Crews change cameras often, so the camera sits on a slide that this part receives and holds on a tilting shelf. The slide is a 60° dovetail, 50.4 mm wide at its base, with upright edges 1 mm high, and 150 mm long, and it stands 8 mm deep in the shoe. The shelf is 12.7 mm thick and has two cross slots for M6x20 button-head screws, 28 mm each side of the middle along the lens's direction. From one side, 3.5 mm above the slide's base, an M5 thumb screw clamps the slide 27 mm ahead of the middle, and a sprung M6 plunger with a 4 mm pin latches it 32 mm behind, in a pocket 44 mm long in the slide, which leaves the slide 20 mm of travel each way. When the camera looks straight down, its full 100 N pulls along the slide. A hundred a year are needed.

The dovetail holds the camera in every attitude, even past straight down, while the slide still goes in from the end. The groove is 52 mm wide at its floor, which leaves 0.2 mm beside each sloping flank. The thumb screw takes up that play by pushing the slide against the far flank.

With the lens down, 100 N pulls along the groove. Tightened by hand to 0.5 N m, the thumb screw presses with about 500 N, and at a friction of 0.15 at its tip and at the far flank that holds at least 150 N. If the thumb screw is loose, the slide runs 20 mm from its middle place, or up to 40 mm from the end of its travel, before the plunger's 4 mm pin stops it. At rest the pin takes the 100 N about 5.1 mm out from its threaded body, at 81 MPa in bending and 8 MPa in shear. The blow is far harder: a camera that has dropped 20 mm and stops within 1 mm pushes with 2100 N on average, and one that has dropped 40 mm with 4100 N; either would bend the pin. So the thumb screw must be tight before the camera is tilted; the pin is only a last stop, and is replaced once it has taken such a blow.

The block is 75 by 90 mm, from 15.9 mm plate. That leaves 7.9 mm under the groove for the M6 threads; the shelf's screws reach 7.3 mm in and so stay below the slide. Beside the groove's floor 11.5 mm of wall remain, enough for the clamp and plunger threads.

It is milled from 6061-T6 with a dovetail cutter, tumbled and anodised.

CAD program (CadQuery, mm):

```python
"""Camera shoe."""

import math
import cadquery as cq

PLATE_16 = 15.88
SHELF_SLOT_Y = 28
SHOE_W = 75
SHOE_L = 90
DOVETAIL_W = 52
DOVETAIL_H = 8
DOVETAIL_ANGLE = 60
THUMB_Y, THUMB_Z = -27, 3.5
CATCH_Y = 32


def dovetail_run(height):
    return height / math.tan(math.radians(DOVETAIL_ANGLE))


half, floor = DOVETAIL_W / 2, PLATE_16 - DOVETAIL_H
mouth = half - dovetail_run(DOVETAIL_H)

dovetail = (
    cq.Workplane("XZ")
    .polyline([(-half, floor), (half, floor), (mouth, PLATE_16), (-mouth, PLATE_16)])
    .close()
    .extrude(SHOE_L, both=True)
)
floor_holes = (
    cq.Workplane("XY")
    .pushPoints([(0, -SHELF_SLOT_Y), (0, SHELF_SLOT_Y)])
    .circle(6 / 2)
    .extrude(floor)
)
piece = (
    cq.Workplane("XY")
    .box(SHOE_W, SHOE_L, PLATE_16, centered=(True, True, False))
    .edges("|Z")
    .fillet(5)
    .cut(dovetail)
    .cut(floor_holes)
)
for y, size in ((THUMB_Y, 5), (CATCH_Y, 6)):
    side_hole = (
        cq.Workplane("YZ", origin=(SHOE_W / 2, y, floor + THUMB_Z))
        .circle(size / 2)
        .extrude(-(SHOE_W / 2 - mouth))
    )
    piece = piece.cut(side_hole)

result = piece
```
